- Upright marker on a racing drone's roof. Seen from the side, it shows marshals which way the craft faces.
- It should stand at least 35 mm above the roof.
- Datum: the front one of two fixing holes on the roof's centre line. The second is 7.4 mm behind it.
- The roof is flat and 9 mm wide, from 5.4 mm ahead of the datum to 32 mm behind. Further forward it rises 3.4 mm over 4.4 mm.
- Tapping screws of 2.2 x 6.5 mm come up from inside, through a roof 1.3 mm thick.
- It is the first thing to touch when the craft lands upside down, and it brushes nets and branches at speed.
- 3,000 a year.

A part that lands first should fold and come back, so I mould the fin in TPU. It stands 40.6 mm above the roof. Its front edge leans back at 50 degrees from the horizontal: that shape points the way, and lets nets and twigs slide off.

Thickness falls from 5.4 mm at the roof to 2.2 mm at the tip, so it is stiffest where it bends most. Pockets on both faces leave a 1 mm web between ribs, which saves weight and avoids thick lumps of rubber that would sink as they cool. With equal pockets on both sides, the mould parts on the middle plane.

The screws reach 5.2 mm into the fin. Each gets a 4.2 mm boss with a 1.8 mm pilot hole, 6.2 mm deep, because the web alone could not hold a thread. The foot's front edge slopes forward above the rising roof without touching it.

The part in build123d (millimetres):

```python
"""Fin. x runs toward the tail and z up; the brief's datum, the front fixing hole at the roof's surface, lies at x = -11.2, z = 40.6."""

from build123d import *

UP = (Align.CENTER, Align.CENTER, Align.MIN)
TAPPING_PILOT = 1.8
CHIN_Z = 9
ROOF_Z = 40.6
FIN = [(-16.5, ROOF_Z), (3.4, ROOF_Z), (5.2, 43), (-1.9, 52.8), (5.6, 69.3), (5.2, 70), (6.2, 70.6), (11, 81.2), (8.7, 80.8), (-21, 45.6)]
FIN_POCKETS = [
    [(-19.7, 45.6), (-17.5, 43.3), (-7.2, 57.8), (-8.4, 59)],
    [(-7.1, 60.3), (-6.1, 59.2), (8.6, 78.4), (8.2, 78.6)],
    [(-5.3, 56.7), (-0.2, 59.9), (3.6, 68.8)],
    [(-14.8, 44.6), (-4.4, 50.8), (-1.5, 57.4), (-8.5, 53.3)],
    [(-15.8, 42), (0.6, 42), (-4.6, 49.1)],
]
FIN_ROOT_T, FIN_TIP_T, FIN_WEB = 5.4, 2.2, 1
FIN_BEVEL = [(-3.3, 2.4, 50.4), (2, 2.7, 41.7), (5.2, 0.8, 43)]  # the facet on each side of the rear spur
FIN_SPUR = [(-4, 49.2), (-1.4, 53.6), (8, 43), (4, ROOF_Z - 1), (1, ROOF_Z - 1)]
FIN_SCREWS, FIN_BOSS_D, FIN_BOSS_H = (-11.2, -3.8), 4.2, 7.8
FIN_PILOT_DEPTH = 6.2


def both_sides(half):
    """A closed section from its half on the +x side."""
    return [*half, *[(-x, y) for x, y in reversed(half)]]


def outline(points, radius=0, inside=None):
    """A sketch through the points; corners get the radius, and inside corners their own if it is given."""
    area = sum(a[0] * b[1] - a[1] * b[0] for a, b in zip(points, points[1:] + points[:1]))
    points = points if area > 0 else points[::-1]
    hollow = [Vector(b) for a, b, c in zip(points[-1:] + points, points, points[1:] + points[:1]) if (Vector(b) - Vector(a)).cross(Vector(c) - Vector(b)).Z < 0]
    with BuildSketch(mode=Mode.PRIVATE) as sketch:
        Polygon(*points, align=None)
        corners = [Vector(v) for v in sketch.vertices()]
        for r, some in ((inside or radius, hollow), (radius, [p for p in corners if all((p - h).length > 1e-6 for h in hollow)])):
            if r and some:
                fillet([v for v in sketch.vertices() if any((Vector(v) - p).length < 1e-6 for p in some)], r)
    return sketch.sketch_local


def prism(points, width, radius=0, y=0):
    """A side profile (x, z) drawn across the craft, centred on y."""
    with BuildPart(mode=Mode.PRIVATE) as part:
        extrude(Plane.XZ.offset(-y) * outline(points, radius), width / 2, both=True)
    return part.part


def lobe(inside, facets, wall, sides=(1, -1)):
    """A block trimmed by each facet, on the sides given; with a wall, the room inside it."""
    floor = CHIN_Z - bool(wall)
    block = Solid.make_box(160, 100, 60, Plane((-80, -50, floor)))
    for corners in facets:
        for side in sides:
            a, b, c = (Vector(x, side * y, z) for x, y, z in corners)
            normal = (b - a).cross(c - a).normalized()
            normal = normal if normal.dot(a - Vector(inside)) > 0 else -normal
            if any(normal.dot(Vector(v) - a) > 1e-6 - wall for v in block.vertices()):
                block = block.split(Plane(a - normal * wall, z_dir=normal), Keep.BOTTOM)
    return block


tip = max(z for _, z in FIN)
with BuildPart() as boss:
    Cylinder(FIN_BOSS_D / 2, FIN_BOSS_H, align=UP)
    fillet(boss.edges().sort_by(Axis.Z)[-1], 0.4 * FIN_BOSS_D)
with BuildPart() as fin:
    add(prism(FIN, FIN_ROOT_T))
    extrude(Plane.YZ * outline(both_sides([(FIN_ROOT_T / 2, ROOF_Z), (FIN_TIP_T / 2, tip)])), 30, both=True, mode=Mode.INTERSECT)
    for pocket in FIN_POCKETS:
        for side in (1, -1):
            add(prism(pocket, FIN_ROOT_T, y=side * (FIN_ROOT_T + FIN_WEB) / 2), mode=Mode.SUBTRACT)
    add(prism(FIN_SPUR, 2 * FIN_ROOT_T) - lobe((0, 0, ROOF_Z), [FIN_BEVEL], 0), mode=Mode.SUBTRACT)
    with Locations(*[(x, 0, ROOF_Z) for x in FIN_SCREWS]):
        add(boss.part)
        Cylinder(TAPPING_PILOT / 2, FIN_PILOT_DEPTH, align=UP, mode=Mode.SUBTRACT)

result = fin.part
```
